Please design the axle for two idling bevel gears in a rover's suspension differential. One per rover, four a year.

The housing is 76 mm long outside and 58 mm inside, with a 10 mm bore in line through both end walls. Each gear carries a bronze bush of 10 mm bore and 15 mm length. The gears can only be put in from above, one at a time, and the axle is pushed through walls and bushes from the front. An M4 set screw comes down through the rear wall, 33.5 mm behind the housing's middle.

At worst each gear loads the axle with 970 N, 15.5 mm either side of the middle, one up and one down. The gears rock ±15°; the axle itself must neither turn nor creep out. The space is closed and greased.

Because it is threaded through two walls and two bushes, the pin has one diameter all the way, 9.96 mm in 10 mm bores, and a 1 mm chamfer to find each hole. A head 13 mm across and 2 mm thick stops it against the front wall. At the rear a flat, 6 mm long and about 0.5 mm deep, sits under the set screw. It stops both turning and creeping, and any burr stays below the round, so the pin can be drawn out again.

Two opposite loads of 970 N, with the walls' middles 67 mm apart, give 450 N at each wall and 450 × 18 = 8.1 N m under each gear. On 9.96 mm that is 83 MPa, well inside what 303 stainless stands.

The bushes are self-lubricating bronze and the motion is slow, so the pin needs no hardening. It is turned from bar, the flat is milled, and it is passivated.

The model, in build123d:

```python
"""Idler pin. It lies in both end walls of the housing, and both idlers turn on it.
The origin is the housing's middle, on the pin's axis; z points to the front, y up."""

from build123d import *

SLIP = 0.04
EDGE = 0.3
LEAD = 0.5
DIFF_W = 76
DIFF_ROOM = (58, 49)
IDLER_PIN_D = 10
FLAT = 0.5


def C(size):
    return chamfer, size


def outline(corners, plane=Plane.XY):
    """A closed sketch through (u, v) corners; a third entry, C(size) or R(size), breaks that corner."""
    points = [c[:2] for c in corners]
    if sum(a[0] * b[1] - b[0] * a[1] for a, b in zip(points, points[1:] + points[:1])) < 0:
        points.reverse()
    with BuildSketch(plane, mode=Mode.PRIVATE) as drawn:
        Polygon(*points, align=None)
        for u, v, *breaks in corners:
            for kind, size in breaks:
                kind(drawn.vertices().sort_by_distance((u, v, 0))[0], size)
    return drawn.sketch


def half_section(*corners):
    """(radius, z) corners of a turned piece."""
    return outline(corners, Plane.XZ)


def radial(r, z, angles=(0,)):
    return [Rot(0, 0, a) * Pos(r, 0, z) * Rot(0, 90, 0) for a in angles]


ON = (Align.CENTER, Align.CENTER, Align.MIN)
IDLER_SCREW_X = (DIFF_W + DIFF_ROOM[0]) / 4
IDLER_FLAT = 6

r, half = (IDLER_PIN_D - SLIP) / 2, DIFF_W / 2
with BuildPart() as pin:
    revolve(half_section((0, -half), (r, -half, C(1)), (r, half), (6.5, half, C(EDGE)), (6.5, half + 2, C(LEAD)), (0, half + 2)), Axis.Z)
    with Locations(*radial(IDLER_PIN_D / 2 - FLAT, -IDLER_SCREW_X, [90])):
        Box(IDLER_FLAT, IDLER_PIN_D, 1, align=ON, mode=Mode.SUBTRACT)

result = pin.part
```
